A thin plastic dome with a radar antenna inside, 70 g in all, hangs under a drone's arm tube from a strap, and this piece sits between strap and dome so that the clamping does not dent the crown. Taking the tube's axis as datum, the strap's flat face is 15 mm below it and measures 9 mm along the tube by 39.6 mm across, while the dome's flat crown, 46 mm in diameter, is 17 mm below; two 2.9 mm screws pass 16.3 mm to either side, and a coaxial lead with its plug passes the centre through 6.5 mm holes. From 6.5 mm outboard of the dome's centre a round neck of 30 mm diameter surrounds the tube. Yearly need: 200, for use outdoors.

The gap between strap and crown is 2 mm, so the saddle is a 2 mm plate; what remains to choose is its outline. A 12 x 42 mm strip with a 22 mm disc in the middle covers about 620 mm² before holes, against 356 mm² for the strap alone. The clamping spreads over more of the crown, and the piece stays inside the 46 mm flat.

The neck's underside lies exactly 15 mm below the axis, level with the saddle's top. I take 0.6 mm off the top from 5.5 mm outboard, so the saddle passes under the neck and the strap alone sets the dome's height.

The screws get 3.4 mm clearance holes and the lead a 6.5 mm hole. PA12 is sintered with the step in place, needs no tool, and is left white.

CAD program (OpenSCAD, mm):

```openscad
// Dome saddle.

$fn = 96;

CLEAR_M3 = 3.4;
CROWN_DROP = 17;
STRAP_W = 9;
STRAP_SCREW_Y = 16.3;
SADDLE_T = 2;
COAX_HOLE = 6.5;
SIDES = [1, -1];

// A box between two values on each axis.
module block(xs, ys, zs) {
    translate([xs[0], ys[0], zs[0]])
        cube([xs[1] - xs[0], ys[1] - ys[0], zs[1] - zs[0]]);
}

function across(width) = [-width / 2, width / 2];

module rounded_rectangle(size, r) {
    offset(r = r)
        square([size[0] - 2 * r, size[1] - 2 * r], center = true);
}

module saddle() {
    difference() {
        translate([0, 0, -CROWN_DROP])
            linear_extrude(height = SADDLE_T)
                difference() {
                    union() {
                        rounded_rectangle([12, 42], 4);
                        circle(r = 11);
                    }
                    for (s = SIDES)
                        translate([0, s * STRAP_SCREW_Y])
                            circle(d = CLEAR_M3);
                    circle(d = COAX_HOLE);
                }
        block([STRAP_W / 2 + 1, 12], across(44), [SADDLE_T - CROWN_DROP - 0.6, 0]);  // passes under the neck round the tube
    }
}

saddle();
```
